Ten thin blades in a vegetable slicer are kept taut and evenly spaced by one of these bars at each end, 6,000 bars a year, washed daily. Taking Y outward from the edge of the food opening, X from the middle and Z from the underside, the blades are 0.6 thick and 9 high, stand 9.5 mm apart with their lower edges at Z 5.5, and are threaded on a 3 mm pin, 90 long, at Y 28.5, Z 10, which must pull on the bar; two M5 screws at X ±48, Z 10 come in from outside, end at Y 18 and draw the bar outward with 2,000 N each. The room is 107 wide and 36 deep, up to an end wall, and another blade row rests on top at Z 15.

The blades pull inward between the two screws, so the bar bends like a beam. With the blades on each side averaging 23.75 mm from the middle, the moment is 2,000 x (48 − 23.75) = 48,500 Nmm. Only the metal below the slots is continuous, 5.5 high and 30 deep: 48,500 / (5.5 x 30²/6) = 59 MPa. 304 stainless bears that easily and doesn't rust.

The outline is plain 30 x 15 bar sawn to 105, so all the work goes into slots and holes. Ten slots, 0.7 wide and open at the top, set the spacing and hold the blades upright, with 0.05 mm free on each side.

An open groove in the outer face, 3.2 wide and 3 deep, seats the pin flush and rinses clean. The bar ends 6 mm short of the end wall, which leaves room to tighten. The M5 threads begin behind the groove's depth.

The part in CadQuery (millimetres):

```python
"""Lower anchor bar. Y points outward as in the brief, but starts at the bar's outer face, the brief's Y 30."""

import cadquery as cq

PITCH, FINS = 4.75, 18
CARTRIDGE_H = 15
BAR_L, BAR_W, SLOT_W, SLOT_FLOOR = 105, 30, 0.7, 5.5  # slotted bars space the blades
GROOVE_W, GROOVE_DEPTH = 3.2, 3  # open seat of the pin through the blades' ends
TENSION_X = 48
TENSION_D = 5
TENSION_CLEAR = 5.3
BAR_TAP_DRILL, BAR_TAP_DEPTH, BAR_DRILL_DEPTH = 4.2, 14, 17  # ISO M5 thread
BLADE_H = 9
BLADE_Z = SLOT_FLOOR + BLADE_H / 2
LOWER_BLADES = FINS // 2 + 1
SIDES = (-1, 1)


def blade_xs(count):
    """A cartridge's blades stand two pitches apart."""
    return [(2 * i - count + 1) * PITCH for i in range(count)]


count = LOWER_BLADES

bar = cq.Workplane("XY", origin=(0, -BAR_W, 0)).box(
    BAR_L, BAR_W, CARTRIDGE_H, centered=(True, False, False)
)
groove = cq.Workplane("XY", origin=(0, 0, BLADE_Z)).box(BAR_L, 2 * GROOVE_DEPTH, GROOVE_W)
slots = (
    cq.Workplane("XY", origin=(0, 0, SLOT_FLOOR))
    .pushPoints([(x, 0) for x in blade_xs(count)])
    .rect(SLOT_W, 2 * BAR_W)
    .extrude(CARTRIDGE_H)
)
bar = bar.cut(groove).cut(slots)

tension_points = [(0, s * TENSION_X) for s in SIDES]
bar = (
    bar.copyWorkplane(cq.Workplane("ZX", origin=(0, 0, BLADE_Z)))
    .pushPoints(tension_points)
    .cboreHole(TENSION_D, TENSION_CLEAR, GROOVE_DEPTH, BAR_TAP_DEPTH)
    .pushPoints(tension_points)
    .hole(BAR_TAP_DRILL, BAR_DRILL_DEPTH)
)

result = bar
```
